Design the rim that carries a soft tyre on a classroom robot's drive wheel. Datum: the axis and the tyre's middle plane, outboard positive.

- Tyre: 20 mm wide and hollow, 44.5 mm across inside. Its two beads have a 29.7 mm bore and lie from 7.5 to 9.7 mm either side of the middle. They stretch, and must not slip inward.
- Drive disc: 24 mm across, with a flat face at -8.1 mm and a round boss of 7.4 mm that ends at -4.1 mm. The motor's case round it reaches -11 mm.
- Two 4.8 mm pins stand in the disc, opposite each other at 8 mm radius. They end at -0.15 mm with a snap lip 5.5 mm across and 0.8 mm long. Their 6 mm collars reach -7.15 mm.
- Cross axle: 4.8 mm across, arms 1.9 mm. Its 6 mm collar ends at -2.4 mm and its tip at 7.2 mm.

Loads are 3.2 N on the tyre and 0.044 N m. Pupils fit and remove the wheel by hand. 20,000 a year.

The tyre needs a seat at each end and something to stop its beads moving inward. Each seat is 30.4 mm across, so the bead stays stretched by 0.7 mm. Next to it, toward the tyre's middle, stands a rib of 33.4 mm. With a rib inside each bead, the tyre can't shift either way.

The hub is a 7.8 mm thick disc at the inboard side, with a clearance of 0.2 mm to the drive disc. It has four pin holes at 8 mm radius, so the wheel fits in any quarter turn. Recesses at both mouths take the pins' collars and lips. If the two pins carried all the torque, each would see 0.044 / 0.016 = 2.8 N. Four 4.4 mm holes between them core the thick hub.

A pocket clears the boss and the axle's collar, and the cross-shaped bore beyond it grips the axle over about 6 mm.

The ribs prevent a straight pull along the axis. The ABS moulding is therefore parted through its axis, with a side core from each end.

The part in FreeCAD (millimetres):

```python
"""Rim."""

import math
import FreeCAD as App
import Part
from FreeCAD import Vector

CORE_LEAN = math.tan(math.radians(1))  # draft of bosses and holes
PRESS = 0.04  # takes the play out of the cross axle's bore
LEAD_IN = 0.4  # chamfer at the mouth of a seat
PITCH = 8
BEAM = 7.8  # thickness of the hub
HALF = BEAM / 2
HOLE_D, RECESS_D, RECESS_AT = 4.9, 6.2, 3.1  # the recess begins this far from the hub's middle
HOLE_LEAN = math.tan(math.radians(0.7))
COLLAR_L = 1.7
CROSS_D, CROSS_ARM = 4.8, 1.9
SKIRT_X = 4 * PITCH
TRACK = 120
DISC_FACE = 19.9
DISC_BOSS_D = 7.4
DISC_BOSS_L = 4
CORE_D = 4.4
TYRE_W = 20
TYRE_WALL = 2.5
RIM_D, RIM_RIB_D, RIM_WELL_D, RIM_WALL, RIM_BOSS_D = 30.4, 33.4, 27.8, 1.5, 7.6
RIM_HUB = SKIRT_X + DISC_FACE + PITCH / 2 + 0.1 - TRACK / 2  # middle of the hub, from the tyre's middle
RIM_POCKET = SKIRT_X + DISC_FACE + DISC_BOSS_L + COLLAR_L + 0.1 - TRACK / 2  # floor of the pocket in the hub
SIDES = (1, -1)


def rectangle(width, height, z):
    x, y = width / 2, height / 2
    return Part.makePolygon([Vector(-x, -y, z), Vector(x, -y, z), Vector(x, y, z), Vector(-x, y, z), Vector(-x, -y, z)])


def drafted(root, tip, d, lean, place):
    """A round hole with draft, d across at the tip."""
    length = abs(tip - root)
    return Part.makeCone(d / 2 + lean * length, d / 2, length, Vector(*place, root), Vector(0, 0, math.copysign(1, tip - root)))


def cross(a, b, more=0.0):
    """The section of a cross axle."""
    r, w = (CROSS_D + more) / 2, (CROSS_ARM + more) / 2
    x = math.sqrt(r**2 - w**2)
    edges = []
    for k in range(4):
        turn = App.Rotation(Vector(0, 0, 1), 90 * k)
        points = [Vector(x, -w, 0), Vector(r, 0, 0), Vector(x, w, 0), Vector(w, w, 0), Vector(w, x, 0)]
        start, middle, stop, corner, following = [turn.multVec(p) + Vector(0, 0, a) for p in points]
        edges += [Part.Arc(start, middle, stop).toShape(),
                  Part.LineSegment(stop, corner).toShape(),
                  Part.LineSegment(corner, following).toShape()]
    return Part.Face(Part.Wire(edges)).extrude(Vector(0, 0, b - a))


def pin_holes(middle, places):
    """Holes for pins through the hub's thickness. Each widens toward its mouths, which have recesses for the pin's collar and lip."""
    holes = []
    for way in SIDES:
        mouth = middle + way * PITCH / 2
        for place in places:
            holes.append(drafted(mouth, middle, HOLE_D, HOLE_LEAN, place))
            holes.append(drafted(mouth, middle + way * RECESS_AT, RECESS_D, CORE_LEAN, place))
    return holes


def cross_hole(bottom, mouth):
    """A tight hole along z for a cross axle, with a lead-in."""
    tools = [cross(mouth, bottom, more=-PRESS)]
    inside = mouth + math.copysign(LEAD_IN + 0.1, bottom - mouth)
    for order in SIDES:
        wide = (CROSS_D + 0.5, CROSS_ARM + 0.6)[::order]
        narrow = (CROSS_D - 0.6, CROSS_ARM - 0.2)[::order]
        tools.append(Part.makeLoft([rectangle(*wide, mouth), rectangle(*narrow, inside)], True, True))
    return tools


def on_circle(first, radius=PITCH):
    """Four places round the axis."""
    return [(radius * math.cos(a), radius * math.sin(a)) for a in (math.radians(first + 90 * k) for k in range(4))]


def turned(corners):
    """A half section of (radius, z), revolved about z."""
    points = [Vector(r, 0, z) for r, z in corners]
    return Part.Face(Part.makePolygon(points + points[:1])).revolve(Vector(0, 0, 0), Vector(0, 0, 1), 360)


end, seat, rib, well = TYRE_W / 2, RIM_D / 2, RIM_RIB_D / 2, RIM_WELL_D / 2
bead, face = end - TYRE_WALL, RIM_HUB + HALF
back, bore = RIM_HUB - HALF, DISC_BOSS_D + 0.3
outside = [(well, bead - 1.5), (rib, bead - 1.3), (rib, bead - 0.2), (seat, bead), (seat, end - 0.3), (seat - 0.3, end), (seat - RIM_WALL, end), (seat - RIM_WALL - 0.1, bead + 0.6)]
rim = turned([(0, back), (seat - RIM_WALL - 0.3, back), *((r, -z) for r, z in reversed(outside)), *outside,
              (well - RIM_WALL + 0.1, bead - 0.3), (well - RIM_WALL, face), (RIM_BOSS_D / 2 + 0.1, face), (RIM_BOSS_D / 2, face + PITCH / 2), (0, face + PITCH / 2)])
cuts = pin_holes(RIM_HUB, on_circle(0))
cuts += [Part.makeCylinder(CORE_D / 2, 2 * end, Vector(x, y, -end)) for x, y in on_circle(45)]
cuts += cross_hole(end, RIM_POCKET)
# over the disc's boss and the axle's collar
cuts.append(Part.makeCone(bore / 2 + LEAD_IN, bore / 2, LEAD_IN, Vector(0, 0, back)))
cuts.append(Part.makeCone(bore / 2, bore / 2 - 0.1, RIM_POCKET - back - LEAD_IN, Vector(0, 0, back + LEAD_IN)))
for tool in cuts:
    rim = rim.cut(tool)

result = rim
Part.show(result)
```
